This part closes the electronics bay of a small quadcopter from below. The battery slides along its underside from the rear. Datum: centre of the four motors, y rearward, z up from the underside.

- Bay: 37.4 mm wide, y -31.6 to 45.6, cut into by round walls of 27.7 mm radius about (±42.5, ±32.5) and 9 mm about (0, 50).
- M2 button screws, heads 1.2 mm high, clamp it up against faces at (±11.6, -27), z 2.7, and (±11, 39), z 3.2.
- Battery: up to 22 mm wide; front end stops at y -28.3, pushing 200 N forward at z -2.5.
- Two battery holders: M2 threads at (±14.8, ±19.2).
- USB-C plug enters at (0, 5); tweezers reach a boot button at (0, -1.5).
- Camera bracket: its wings, underside z 2.7, lie over the front end at x ±7.4 to ±14.5, back to y -24.
- Motor leads cross the bay's edge at (±18.7, ±14.3) and an aerial wire at (-18.7, 0), all down to z 2.7.
- Cooling air, and the light of a status lamp at (14.4, 7), pass through beside the battery.
- Power inlet, 10.2 mm wide, underside z 1.3, has a cross groove 1.6 x 0.5 mm at y 38.6; hold it against unplugging.
- Fill the frame's side openings to z 9.2 at y ±6 and z 6.3 at y 22 to 35.5.
- 10,000 a year.

The battery's 200 N decides the front end. A wall 18 mm wide, 5 mm high and 1.4 mm thick meets it, with four 1.2 mm ribs ahead that deepen the root to 3.2 mm. The stress there is 200 x 2.5 / 11 mm³ = 45 MPa, against about 62 for polycarbonate at yield. The root is rounded at R0.6. More ribs stand inside the floor, and a pad on each side ties them to the front screw boss.

It is moulded in PC, since floor, bosses, stop and tongues then come in one shot. The floor is 1.2 mm. Counterbores 1.5 mm deep sink the 1.2 mm screw heads, so the battery slides over them. Bosses for heat-set inserts take the battery holders' screws.

A 1.2 mm plate stands across under the inlet and reaches 0.4 mm into its groove. Upright tongues fill the frame's side openings. The USB window is 13 x 7.4 mm, for the plug's grip.

The model, in CadQuery:

```python
"""Belly cover. The underside lies at z = 20.4 here, so take 20.4 off for the brief's z; x and y are the brief's."""

import math
import cadquery as cq

MOTOR_X, MOTOR_Y = 42.5, 32.5
CORNERS = [(1, -1), (-1, -1), (-1, 1), (1, 1)]  # front left, front right, rear right, rear left
ARM_ANGLE = math.degrees(math.atan2(MOTOR_Y, MOTOR_X))
DRAFT = 1
WALL, DUCT_WALL = 1.3, 1.5
RING_IN = 26.2
TAIL_Y = 47
SCALLOP_Y, SCALLOP_R = 50, 7.6  # room for a fingertip over and under the battery's plug
BELLY_Z = 20.4
WEB_BOTTOM = 23
BAY_X = 18.7  # half width of the electronics bay
SIDE_SLOT_Y = 6
SIDE_SLOT_W = 3.2
SIDE_SLOT_SILL = 29.6
FLANK_VENTS = [(22.3, 24.5), (25.8, 29), (30.3, 35.2)]  # from y to y
FLANK_SILL = 26.8
M2_CLEAR, M2_FREE = 2.2, 2.4
WIRE_WAY_W = 3.2
AERIAL_WAY_W = 1.05
INSERT_D = 3
INSERT_L = 3
FRONT_POST = (11.6, -27)
REAR_POST, REAR_POST_Z = (11, 39), 23.6
XT30_W = 10.2
XT30_H = 5.2
XT30_MOUTH = 46.2
XT30_Z = 24.3
XT30_GROOVE_AT = 7.6
KEY_Y, KEY_W, KEY_H = XT30_MOUTH - XT30_GROOVE_AT, 1.2, 0.4  # keys in these grooves take the pull on the battery's plug
CAMERA_W = 14
WING_Z = 23.1
COVER_T, COVER_PLAY, COVER_FRONT, COVER_RIM, COVER_RIM_T = 1.2, 0.15, -31.6, 23.8, 1
COVER_SILL = 22.9  # the rim runs on under the motors' leads
USB_AT, USB_OPENING = (0, 5), (13, 7.4)  # USB-C plug's grip
BOOT_AT, BOOT_HOLE = (0, -1.5), 3.2  # for tweezers, to the boot button
HEAD_SINK_D, HEAD_SINK = 4, 1.5  # the pack slides over the cover's screws
VENT_X, VENT_Y, VENT_SIZE = (11.4, 14.4), 2, (16, 1.5)
LOOP_SCREW_X, LOOP_BOSS_D = 14.8, 5.6  # beside the pack
FENCE_W, FENCE_H, FENCE_RIBS, FENCE_RIB_L = 18, 5, (3.2, 7.8), 12  # the pack's forward stop
FENCE_ROOT_R, FENCE_PAD_L = 0.6, 7.4  # a pad on each side carries the stop's ribs into the front boss
PACK_L = 69
PACK_Y = 6.3
PACK_FRONT = PACK_Y - PACK_L / 2
LOOP_Y = 19.2
AERIAL_PAD = (-15.6, 0)


def both_sides(points):
    return [(side * x, *rest) for x, *rest in points for side in (1, -1)]


def arc_middle(center, start, end):
    """The middle of the short arc from start to end."""
    x, y = (start[0] + end[0]) / 2 - center[0], (start[1] + end[1]) / 2 - center[1]
    k = math.dist(center, start) / math.hypot(x, y)
    return center[0] + k * x, center[1] + k * y


def bay_plan(z, grow, tail_r):
    """The left half of the electronics bay between the ducts, from the cover's front edge to the tail."""
    side, rear = BAY_X + grow, TAIL_Y - WALL - 0.1 + grow
    duct_r, scallop_r = RING_IN + DUCT_WALL - grow, SCALLOP_R + WALL + 0.1 - grow
    front_duct, rear_duct, scallop = (MOTOR_X, -MOTOR_Y), (MOTOR_X, MOTOR_Y), (0, SCALLOP_Y)

    front = (MOTOR_X - math.sqrt(duct_r**2 - (COVER_FRONT + MOTOR_Y) ** 2), COVER_FRONT)
    side_y = MOTOR_Y - math.sqrt(duct_r**2 - (MOTOR_X - side) ** 2)
    # the round corner at the tail touches the duct and the rear edge
    tail_y = rear - tail_r
    tail_x = MOTOR_X - math.sqrt((duct_r + tail_r) ** 2 - (tail_y - MOTOR_Y) ** 2)
    k = duct_r / (duct_r + tail_r)
    touch = (MOTOR_X + k * (tail_x - MOTOR_X), MOTOR_Y + k * (tail_y - MOTOR_Y))
    lip = (math.sqrt(scallop_r**2 - (SCALLOP_Y - rear) ** 2), rear)
    middle = (0, SCALLOP_Y - scallop_r)

    return (
        cq.Workplane("XY", origin=(0, 0, z))
        .moveTo(0, COVER_FRONT)
        .lineTo(*front)
        .threePointArc(arc_middle(front_duct, front, (side, -side_y)), (side, -side_y))
        .lineTo(side, side_y)
        .threePointArc(arc_middle(rear_duct, (side, side_y), touch), touch)
        .threePointArc(arc_middle((tail_x, tail_y), touch, (tail_x, rear)), (tail_x, rear))
        .lineTo(*lip)
        .threePointArc(arc_middle(scallop, lip, middle), middle)
        .close()
    )


def turned(profile):
    """A solid of revolution about z from (radius, z) corners."""
    return cq.Workplane("XZ").polyline(profile).close().revolve(360, (0, 0, 0), (0, 1, 0))


def make_rim():
    floor = BELLY_Z + COVER_T
    grow = -COVER_PLAY - 0.05
    lean = (COVER_RIM - floor) * math.tan(math.radians(DRAFT))
    outside = cq.Solid.makeLoft([bay_plan(floor, grow, 4).val(), bay_plan(COVER_RIM, grow - lean, 4 - lean).val()], True)
    inside = bay_plan(floor, -COVER_PLAY - 0.15 - COVER_RIM_T, 4 - COVER_RIM_T).extrude(COVER_RIM - floor)
    rim = (
        cq.Workplane(obj=outside)
        .cut(inside)
        .cut(cq.Workplane("XY").box(60, 30, 60).translate((0, -23.4 - 15, 30)))
        .cut(cq.Workplane("XY").box(XT30_W + 0.8, 16, 60).translate((0, TAIL_Y, 0)))
        .mirror("YZ", union=True)
    )
    rim = rim.cut(
        cq.Workplane("XY").box(4, 2 * AERIAL_WAY_W, 4, centered=(True, True, False)).translate((-BAY_X, AERIAL_PAD[1], WEB_BOTTOM))
    )
    for sx, sy in CORNERS:
        rim = rim.cut(
            cq.Workplane("XY")
            .box(70, WIRE_WAY_W + 1, 4, centered=(True, True, False))
            .rotate((0, 0, 0), (0, 0, 1), sx * sy * ARM_ANGLE)
            .translate((sx * MOTOR_X, sy * MOTOR_Y, COVER_SILL))
        )
    return rim


def make_flank_tongue():
    floor = BELLY_Z + COVER_T
    y0, y1, top = FLANK_VENTS[0][0], FLANK_VENTS[-1][1], FLANK_SILL - 0.1
    lean = (top - BELLY_Z) * math.tan(math.radians(DRAFT))
    ring = turned([(RING_IN, BELLY_Z), (RING_IN + 2.4, BELLY_Z), (RING_IN + 2.4, floor), (RING_IN + 2.05, floor), (RING_IN + 2, COVER_RIM), (RING_IN + 1.4, COVER_RIM + 0.4), (RING_IN + 1.35, FLANK_SILL), (RING_IN + 0.12, FLANK_SILL)])
    return (
        cq.Workplane("YZ", origin=(12, 0, 0))
        .polyline([(y0, BELLY_Z), (y1, BELLY_Z), (y1 - lean, top), (y0 + lean, top)])
        .close()
        .extrude(8)
        .intersect(ring.translate((MOTOR_X, MOTOR_Y, 0)))
    )


def make_fence():
    """The floor with the pack's stop: the pack's end meets a broad wall, which ribs brace below and above the floor."""
    floor = BELLY_Z + COVER_T
    face, foot = PACK_FRONT - 0.1, BELLY_Z - FENCE_H
    wall = (
        cq.Workplane(cq.Plane((0, face - (WALL + 0.1) / 2, BELLY_Z), (1, 0, 0), (0, 0, -1)))
        .rect(FENCE_W, WALL + 0.1)
        .extrude(FENCE_H, taper=DRAFT * 0.6)
        .edges("not >Z")
        .fillet(0.5)
    )
    root = cq.selectors.BoxSelector(
        (-FENCE_W / 2 - 0.1, face - WALL - 0.2, BELLY_Z - 0.01), (FENCE_W / 2 + 0.1, face + 0.1, BELLY_Z + 0.01)
    )
    fence = (
        bay_plan(BELLY_Z, -COVER_PLAY - 0.05, 4)
        .extrude(COVER_T)
        .mirror("YZ", union=True)
        .union(wall)
        .edges(root)
        .fillet(FENCE_ROOT_R)
    )

    slope = math.tan(math.radians(DRAFT * 0.6))
    half = COVER_T / 2
    half_foot, half_top = half - FENCE_H * slope, half - (COVER_RIM - BELLY_Z) * slope
    for x in (side * x for x in FENCE_RIBS for side in (1, -1)):
        top = COVER_RIM if abs(x) < CAMERA_W / 2 else COVER_SILL  # the outer ribs pass under the camera bracket's wings
        # ribs are thickest at the belly
        blade = (
            cq.Workplane("XZ")
            .polyline([(x - half_foot, foot), (x + half_foot, foot), (x + half, BELLY_Z), (x + half_top, COVER_RIM), (x - half_top, COVER_RIM), (x - half, BELLY_Z)])
            .close()
            .extrude(40, both=True)
        )
        ribs = (
            cq.Workplane("YZ", origin=(x, 0, 0))
            .polyline([(COVER_FRONT + 0.1, BELLY_Z), (face - WALL - 0.3, foot + 0.7), (face - WALL / 2, foot + 0.7), (face - WALL / 2, BELLY_Z)])
            .close()
            .polyline([(COVER_FRONT + 0.1, floor), (COVER_FRONT + FENCE_RIB_L + 4, floor), (COVER_FRONT + FENCE_RIB_L, top), (COVER_FRONT + 1.5, top)])
            .close()
            .extrude(COVER_T, both=True)
            .intersect(blade)
        )
        fence = fence.union(ribs)

    inner, outer, front = FENCE_RIBS[0], FRONT_POST[0], COVER_FRONT + 0.2
    pad = cq.Sketch().rect(outer - inner, FENCE_PAD_L).vertices().fillet(FENCE_ROOT_R)
    for side in (1, -1):
        fence = fence.union(
            cq.Workplane("XY", origin=(side * (inner + outer) / 2, front + FENCE_PAD_L / 2, floor))
            .placeSketch(pad)
            .extrude(COVER_SILL - floor, taper=DRAFT)
        )
    return fence


def make_belly_cover():
    floor = BELLY_Z + COVER_T
    flank_tongue = make_flank_tongue()
    cover = make_fence().union(make_rim()).union(flank_tongue).union(flank_tongue.mirror("YZ"))

    for side in (1, -1):
        for y in (SIDE_SLOT_Y, -SIDE_SLOT_Y):
            cover = cover.union(
                cq.Workplane("XY", origin=(side * 19.1, y, BELLY_Z))
                .rect(1.7, SIDE_SLOT_W - 0.2)
                .extrude(SIDE_SLOT_SILL - BELLY_Z, taper=DRAFT)
            )

    # the inlet's cradle and key
    cradle = (
        cq.Workplane("XY")
        .box(2 * REAR_POST[0], KEY_W, REAR_POST_Z - 0.2 - floor, centered=(True, True, False))
        .translate((0, KEY_Y, floor))
    )
    inlet = (
        cq.Workplane("XY")
        .box(XT30_W + 0.4, 2 * KEY_W, XT30_H, centered=(True, True, False))
        .translate((0, KEY_Y, XT30_Z - XT30_H / 2 + KEY_H))
    )
    cover = cover.union(cradle.cut(inlet))

    for x, y, top, r in both_sides([(*FRONT_POST, WING_Z, 3.2), (*REAR_POST, REAR_POST_Z, 3.5)]):
        cover = cover.union(cq.Workplane(obj=cq.Solid.makeCone(r, r - 0.05, top - floor, cq.Vector(x, y, floor))))
        underside = cq.Workplane(cq.Plane((x, y, BELLY_Z), (1, 0, 0), (0, 0, -1)))
        cover = cover.copyWorkplane(underside).cboreHole(M2_FREE, HEAD_SINK_D, HEAD_SINK, top - BELLY_Z)

    for x, y in loop_screws():
        boss = cq.Solid.makeCone(LOOP_BOSS_D / 2, LOOP_BOSS_D / 2 - 0.06, INSERT_L - 0.2, cq.Vector(x, y, floor))
        bore = cq.Solid.makeCone(INSERT_D / 2 - 0.02, INSERT_D / 2 + 0.01, INSERT_L, cq.Vector(x, y, BELLY_Z + 1))
        screw = cq.Workplane("XY", origin=(x, y, BELLY_Z)).circle(M2_CLEAR / 2).extrude(2, both=True)
        cover = cover.union(cq.Workplane(obj=boss)).cut(cq.Workplane(obj=bore)).cut(screw)

    usb = cq.Workplane("XY", origin=(*USB_AT, BELLY_Z)).rect(*USB_OPENING).extrude(COVER_T).edges("|Z").fillet(2.5)
    boot = cq.Workplane("XY", origin=(*BOOT_AT, BELLY_Z)).circle(BOOT_HOLE / 2).extrude(COVER_T)
    vents = (
        cq.Workplane("XY", origin=(0, 0, BELLY_Z))
        .pushPoints([(side * x, VENT_Y) for side in (1, -1) for x in VENT_X])
        .slot2D(*VENT_SIZE, 90)
        .extrude(COVER_T)
    )
    return cover.cut(usb).cut(boot).cut(vents)


def loop_screws():
    return [(sx * LOOP_SCREW_X, sy * LOOP_Y) for sx, sy in CORNERS]


result = make_belly_cover()
```
